When a small drone lands with one wing low, that wing's tip scrapes over grass or gravel. The right tip closes a foam panel whose end is a flat-bottomed section of 165 mm chord, 10.5% thick, square to the span. It may add up to 20 mm of span. It should shed air cleanly, protect the foam's edge from knocks and add as little mass as possible so far from the body. There is nothing inside or beyond it to clear, and 200 are needed a year.

The tip takes scrapes that would tear foam, so it is a hard ASA cap. Printing handles the double curve without a mould.

It adds 15 mm of span. The section shrinks in steps to 96%, 86% and 66% of the chord, and the trailing edge moves 14 mm forward, so the outline rounds off smoothly and has no corner to catch in grass. The underside stays flat.

Mass matters at the end of the wing, so the cap is hollow and open toward the panel. The shell is about 1.4 mm thick below. Above, it is 1.5 mm at the crown of the section and thickens aft to about 3.7 mm at the hollow's rear edge. The last 4 mm of span are closed, where the ground rubs. The thin trailing 22 mm stay unhollowed and add gluing area. It is printed on the flat face that is bonded, with a light fill.

The part in CadQuery (millimetres):

```python
"""Right tip."""

import cadquery as cq

TIP_CHORD = 165
FOIL_UNDER = [(22, 0), (8, 0), (0, 1), (0, 3.2)]
FOIL_NOSE = [(0, 3.2), (0, 7.2), (13, 10.5), (31, 10.5)]
FOIL_BACK = [(31, 10.5), (54, 10.5), (77, 6.2), (100, 0.85)]
TIP_ROWS = [(0, 1, 0), (6, 0.96, 1), (11, 0.86, 5), (15, 0.66, 14)]  # outward, scale, trailing edge
TIP_HOLLOW = (22, 6, 1.4)  # from the trailing edge, the leading edge and the underside


def foil(y, chord, trail=0):
    curves = [
        [cq.Vector(trail + chord * (1 - u / 100), y, chord * h / 100) for u, h in poles]
        for poles in (FOIL_UNDER, FOIL_NOSE, FOIL_BACK)
    ]
    heel = cq.Vector(trail, y, 0)
    return cq.Wire.assembleEdges(
        [
            *(cq.Edge.makeBezier(c) for c in curves),
            cq.Edge.makeLine(curves[2][-1], heel),
            cq.Edge.makeLine(heel, curves[0][0]),
        ]
    )


side = -1

tip = cq.Solid.makeLoft([foil(side * out, TIP_CHORD * size, trail) for out, size, trail in TIP_ROWS])
hollow = cq.Solid.makeLoft(
    [
        foil(side * out, TIP_CHORD * size - sum(TIP_HOLLOW[:2]), trail + TIP_HOLLOW[0])
        for out, size, trail in TIP_ROWS[:-1]
    ]
)

result = cq.Workplane(obj=tip).cut(cq.Workplane(obj=hollow).translate((0, 0, TIP_HOLLOW[2])))
```
